The elbow of a robot arm has two drives in an open housing. This part closes it. Datum: the elbow axis, which lies along y. x runs along the forearm and z up. y = 0 is the middle of the floor and the nose.

- The housing's floor is 10 mm thick up to z = 10, reaches back to x = −122, and is 190 mm wide.
- In front, the cover meets the housing's nose at x = 127. The nose is 230 mm high from z = 0, 200 mm wide at top and bottom, and bulges to 244 mm at mid-height. Its top and bottom have casting draft: each lies 1.5 mm further out at y = −80 and 2 mm further in at y = 100.
- On the side y < −82, a Ø220 reducer flange round the elbow axis must stay free.
- M4 screws come from below, at x −111, y −25 and 82 from z = 10, and at x 74, y 82 from z = 50.
- Drives and wires fill the inside, at up to about 60 °C.
- It only keeps out dust and fingers, and comes off for service.
- 30 a year.

At 30 a year a hood this size doesn't pay for a mould. It is printed in ASA, which stands the 60 °C, and lies on its flat top while it prints.

The outside carries on the nose's section, but without its draft, so top and bottom step by up to 2 mm at the joint. It stops 1 mm short of the nose. Walls are 4 mm, to leave the room to the drives. The bottom is open where the floor fits in, with 2.5 mm to spare on each side.

A cut of 111 mm radius clears the reducer's flange by 1 mm. It leaves only a narrow leg beside the reducer at the front, so a rib 12 mm wide stiffens that leg inside.

The three screws go into bosses 16 mm wide with holes for melted-in M4 inserts. Each boss grows out of the wall on a slope of about 51°, so it prints without support.

Left open, the gaps of 1 mm at the nose, the flange and the floor's back edge, and of 2.5 mm at the floor's sides, would keep out fingers but not dust. So soft self-adhesive EPDM foam strip is stuck along the cover's edges, 2 mm thick for the 1 mm gaps and 4 mm thick for the floor's sides. The flange is bolted to the housing and never turns against the cover, so the soft strip may touch it; the printed edge still stays 1 mm clear. The cover is lowered 2 mm behind its place and moves forward only over the last 25 mm, so the strip isn't dragged down the whole nose.

CAD program (CadQuery, mm):

```python
"""Motor cover."""

import cadquery as cq

DRILL_POINT = 0.3  # of the diameter
ELBOW_RISE = 115
FLANGE_R = 110
BOX_END = 127
BOX_SECTION = (115, 100, 122)
ELBOW_WALL = 10
BULKHEAD_TOP = 50
WEB_Y = -82
FLOOR_HALF = 95
COVER_SCREWS = [(-111, -25), (-111, 82)]  # from below
FRONT_COVER_SCREW = (74, 82)  # up through the bulkhead
HOLE_D, HOLE_DEPTH = 5, 10
COVER_WALL, COVER_GAP, COVER_BOSS, COVER_BOSS_HIGH = 4, 1, 8, 12  # foam strip on the cover's edges closes the gaps
COVER_RIB = [(-BOX_SECTION[2], ELBOW_WALL + 2), (WEB_Y - 8, ELBOW_WALL + 2), (WEB_Y - 16, 120), (-BOX_SECTION[2], 190)]  # stiffens the leg beside the reducer


def side(y):
    """The plane across y: sketch x is x, sketch y is z."""
    return cq.Workplane("XZ", origin=(0, y, 0))


def across(x):
    """The plane across x: sketch x is y, sketch y is z."""
    return cq.Workplane("YZ", origin=(x, 0, 0))


def box_section(x, size):
    """The elbow's section: flat top and bottom, bulged sides."""
    high, wide, bulge = size
    return (
        across(x)
        .moveTo(-wide, ELBOW_RISE + high)
        .lineTo(wide, ELBOW_RISE + high)
        .threePointArc((bulge, ELBOW_RISE), (wide, ELBOW_RISE - high))
        .lineTo(-wide, ELBOW_RISE - high)
        .threePointArc((-bulge, ELBOW_RISE), (-wide, ELBOW_RISE + high))
        .close()
    )


end, top = BOX_END - COVER_GAP, ELBOW_WALL + COVER_BOSS_HIGH

room = box_section(COVER_WALL - BOX_END, BOX_SECTION).offset2D(-COVER_WALL, "intersection").extrude(2 * BOX_END)
room = room.union(
    cq.Workplane("XY")
    .box(2 * BOX_END - COVER_WALL, 2 * (FLOOR_HALF + 2.5 * COVER_GAP), ELBOW_WALL, centered=(False, True, False))
    .translate((COVER_WALL - BOX_END, 0, 0))
)
room = room.cut(across(end).polyline(COVER_RIB).close().extrude(-3 * COVER_WALL))
for x, y in COVER_SCREWS:
    gusset = [(-BOX_END, ELBOW_WALL), (x + COVER_BOSS, ELBOW_WALL), (x + COVER_BOSS, top), (-BOX_END, top + 30)]
    room = room.cut(side(y).polyline(gusset).close().extrude(COVER_BOSS, both=True))
x, y = FRONT_COVER_SCREW
top = BULKHEAD_TOP + COVER_BOSS_HIGH
gusset = [(BOX_SECTION[2], BULKHEAD_TOP), (y - COVER_BOSS, BULKHEAD_TOP), (y - COVER_BOSS, top), (BOX_SECTION[2], top + 60)]
room = room.cut(across(x).polyline(gusset).close().extrude(COVER_BOSS, both=True))

cover = box_section(-BOX_END, BOX_SECTION).extrude(BOX_END + end).cut(room)
cover = cover.cut(side(WEB_Y).circle(FLANGE_R + COVER_GAP).extrude(BOX_SECTION[2]))

drilled = (
    cq.Workplane("XZ")
    .polyline([(0, 0), (HOLE_D / 2, 0), (HOLE_D / 2, HOLE_DEPTH), (0, HOLE_DEPTH + DRILL_POINT * HOLE_D)])
    .close()
    .revolve(360, (0, 0), (0, 1))
)
for x, y in COVER_SCREWS:
    cover = cover.cut(drilled.translate((x, y, ELBOW_WALL)))
cover = cover.cut(drilled.translate((*FRONT_COVER_SCREW, BULKHEAD_TOP)))

result = cover
```
